Two folding propeller blades are held between a drone motor's rotor and the part you are to design. Datum: the rotor's flat top face, on its axis.

A 10 mm pilot stands 9 mm high on the axis. Four M3 threads lie at ±7.5 mm in both directions. The rotor's top, the bell, is 8 mm thick. The blades turn on bolts that stand in it with a ground 6 mm shoulder, 23 mm either side of the axis; each shoulder ends 12 mm above the face, where an M5 nut goes on. Round each bolt are stacked, from the face up, a 1 mm washer, a blade root 21 mm across and 5 mm thick, a second 1 mm washer and two springs that take 1.2 mm together when pressed.

At 4,400 rpm each blade pulls outward with 1,970 N, and lifts with 60 N. Your part shares the bolts' load with the rotor. Blades fold by hand, 50° back and 100° forward. Outdoors, wet. 800 a year.

A bolt held at one end only would bend under 1,970 N, so the clamp reaches over the blades and supports the upper end. It is milled from 6061-T6 and anodised.

The stack under it is 5 + 2 + 1.2 = 8.2 mm, and the shoulder ends at 12 mm, which leaves 3.8 mm for the arms over the blades. Each takes about 53% of the pull, 1,050 N. On the 6 mm bolt that is 46 MPa of bearing pressure, and beside the hole, in a 16 mm wide end, 28 MPa of tension. The two blades pull against each other through the part, so the M3 screws don't carry it.

The middle stays solid, 30 mm across and 23 mm between the blade slots, 1 mm clear of the blade roots. It stands on the rotor, takes the pilot and four screws, and stops the forward fold. The bolt holes are reamed to 6.05 mm.

The model, in OpenSCAD:

```openscad
// Blade clamp. z = 0 sits on the bell.

$fn = 96;

BELL_T = 8;
PILOT_D = 10;
BLADE_PIVOT = 23;
ROOT_T = 5;
PIVOT_L = 20;
PIVOT_HOLE = 6.05;
WASHER_T = 1;
SPRING_H = 0.8;
SPRING_NIP = 0.2;  // each is squeezed so much: 120 N, and 0.3 N m of friction against 16 N m x sin(lag) that pulls a blade straight in the hover
CLAMP_D = 30;
CLAMP_END_D = 16;
CLAMP_SCREW = 7.5;
CLEAR_3 = 3.4;
CLAMP_GAP = ROOT_T + 2 * WASHER_T + 2 * (SPRING_H - SPRING_NIP);
CLAMP_T = PIVOT_L - BELL_T - CLAMP_GAP;
QUARTERS = [[1, -1], [1, 1], [-1, 1], [-1, -1]];
eps = 0.01;

function four(x, y) = [for (s = QUARTERS) [s[0] * x, s[1] * y]];

module holes(d, points) {
    for (p = points)
        translate(p) circle(d = d);
}

module clamp_outline() {
    hull() {
        circle(d = CLAMP_D);
        holes(CLAMP_END_D, [[-BLADE_PIVOT, 0], [BLADE_PIVOT, 0]]);
    }
}

module clamp() {
    difference() {
        linear_extrude(CLAMP_GAP + CLAMP_T)
            difference() {
                clamp_outline();
                holes(PIVOT_HOLE, [[-BLADE_PIVOT, 0], [BLADE_PIVOT, 0]]);  // reamed: the bolt's shoulder is in double shear
                holes(CLEAR_3, four(CLAMP_SCREW, CLAMP_SCREW));
                circle(d = PILOT_D);
            }
        for (x = [-BLADE_PIVOT, BLADE_PIVOT])
            translate([x - BLADE_PIVOT / 2, -CLAMP_D / 2, -eps])
                cube([BLADE_PIVOT, CLAMP_D, CLAMP_GAP + eps]);
    }
}

clamp();
```
